- Ends the two long beams of a robot's floor rail. The rail is made in two sections, and this part joins them and also carries the end plates.
- Beam: square steel tube, 100 x 100 mm with 4 mm wall. Datum: its axis and its end face.
- Mates with an identical part on the next section, or with a flat 12 mm end plate.
- The two beams stand 340 mm apart, and that space is free. Guide and rack bars run along the top, feet and sensor flags stand on the outer sides, and the floor can be as little as 34 mm below; keep all of these clear.
- Load at the joint: 210 N m of bending per beam, from a 2.2 kN wheel between feet 120 and 490 mm away.
- Load at the rail's ends: the end plates stop the carriage, about 250 kg at up to 1 m/s if its limit sensors fail. One 30 mm high rubber buffer per beam pushes the plate outward, 183 mm above the beam's underside.
- Sections must come apart for transport and go back to the same alignment.
- Dry indoor use; 1,600 a year.

Only the side between the beams is free, so the plate follows the beam's 100 mm square and adds a 44 mm ear inward. The ear has two 13.5 mm holes for M12, 60 mm apart, with an 8 mm dowel hole between them to restore alignment.

The holes stand 24 mm from the beam's side, which leaves room for weld and nut. With an 80 mm lever from the far edge to the loaded screw, 210 N m pulls it with 2.6 kN. Over half the plate's height that bends the ear to 2,600×24/(50×19.6²/6) = 19 MPa, which S235 bears.

The rail's ends set the plate's thickness. The carriage brings 250×1²/2 = 125 J, or 62.5 J to each buffer. If the buffer gives 15 mm, its force rises to about 2×62.5/0.015 = 8.3 kN, which pulls the upper screw with 8.3×183/80 = 19 kN. In a 12 mm plate, ground to 11.6, this would bend the ear to 19,000×24/(50×11.6²/6) = 407 MPa, against a yield of 235. So the plate is 20 mm, ground to 19.6, which brings this down to 142 MPa. The beam's designer is asked to make each section 8 mm shorter at both ends than a 12 mm plate would need. The joint takes M12 x 55 screws and 8 x 40 dowels, the end plates M12 x 50 screws.

The plate is laser cut and welded on. On three sides it is flush with the tube and leaves a fillet no ledge, so its edge against the tube has a 3 mm chamfer, milled all round in one pass. On these sides the bead fills the chamfer and is dressed flush, so that the bars lie flat on top. The joint face is then ground to leave 19.6 mm, and the screw holes are drilled in a jig, so welding cannot shift them. At the joint, the dowel holes are reamed through both flanges once the sections are level. A 72 mm window lightens it and leaves a 10 mm land inside the tube wall. One shape serves all eight places.

The model, in build123d:

```python
"""Beam flange."""

from typing import NamedTuple
from build123d import *

class Screws(NamedTuple):
    """A set of screws: thread, length, the thickness that they clamp, their places on the joint face, and the washer under each head."""
    m: int
    length: int
    grip: float
    points: tuple
    kind: str = "ISO4762"
    washer: tuple = (0, 0, 0)


def grid(xs, ys):
    return tuple((x, y) for x in xs for y in ys)


def row(pitch, count, middle=0.0):
    return tuple(middle + pitch * (k - (count - 1) / 2) for k in range(count))


CLEARANCE = {3: 3.4, 4: 4.5, 5: 5.5, 6: 6.6, 8: 9, 10: 11, 12: 13.5}
COUNTERBORE = {3: 6.5, 4: 8, 5: 10, 6: 11, 8: 15, 10: 18, 12: 22}
WASHER_SPOT = {6: 14, 8: 17, 12: 26}
BEAM = 100
BEAM_WALL = 4
GROUND = 0.4  # stock on a ground face
BEAM_FLANGE_PLATE, BEAM_FLANGE_EAR, BEAM_FLANGE_WINDOW = 20, 44, 72
BEAM_FLANGE_T = BEAM_FLANGE_PLATE - GROUND
WELD_CHAMFER = 3  # room for the bead where the plate is flush with the tube
EAR_X = BEAM / 2 + 24
JOINT_SCREWS = Screws(12, 55, BEAM_FLANGE_T, grid((EAR_X,), row(60, 2)))
JOINT_DOWEL = (8, 40)  # reamed through both flanges once the sections are level
UP = (Align.CENTER, Align.CENTER, Align.MIN)
CUT = Mode.SUBTRACT


def rod(d, z0, z1, plane=Plane.XY, points=((0, 0),), mode=Mode.ADD):
    with Locations([plane.location * Pos(x, y, min(z0, z1)) for x, y in points]):
        Cylinder(d / 2, abs(z1 - z0), align=UP, mode=mode)


def bore(d, z0, z1, plane=Plane.XY, points=((0, 0),)):
    rod(d, z0, z1, plane, points, CUT)


def slab(w, h, z0, z1, r=0, plane=Plane.XY, points=((0, 0),), mode=Mode.ADD):
    with BuildSketch(plane.offset(z0)) as sketch:
        with Locations(*points):
            RectangleRounded(w, h, r) if r else Rectangle(w, h)
    extrude(sketch.sketch, amount=z1 - z0, mode=mode)


def clear(screws, plane=Plane.XY, sink=0):
    """Clearance holes above the joint face, countersunk or counterbored; sink: the height of the metal over the heads' seats."""
    bore(CLEARANCE[screws.m], 0, screws.grip, plane, screws.points)
    if screws.kind == "ISO10642":
        with Locations([plane.location * Pos(x, y, screws.grip - 1.12 * screws.m) for x, y in screws.points]):
            Cone(0, 1.12 * screws.m + sink, 1.12 * screws.m + sink, align=UP, mode=CUT)
    elif sink:
        bore((WASHER_SPOT if screws.washer[2] else COUNTERBORE)[screws.m], screws.grip, screws.grip + sink, plane, screws.points)


with BuildPart() as flange:
    slab(BEAM + BEAM_FLANGE_EAR, BEAM, 0, BEAM_FLANGE_T, 2 * BEAM_WALL, points=((BEAM_FLANGE_EAR / 2, 0),))
    chamfer(flange.edges().group_by(Axis.Z)[0], WELD_CHAMFER)  # the tube stands on this face
    slab(BEAM_FLANGE_WINDOW, BEAM_FLANGE_WINDOW, 0, BEAM_FLANGE_T, 2 * BEAM_WALL, mode=CUT)
    clear(JOINT_SCREWS)
    bore(JOINT_DOWEL[0], 0, BEAM_FLANGE_T, points=((EAR_X, 0),))

result = flange.part
```
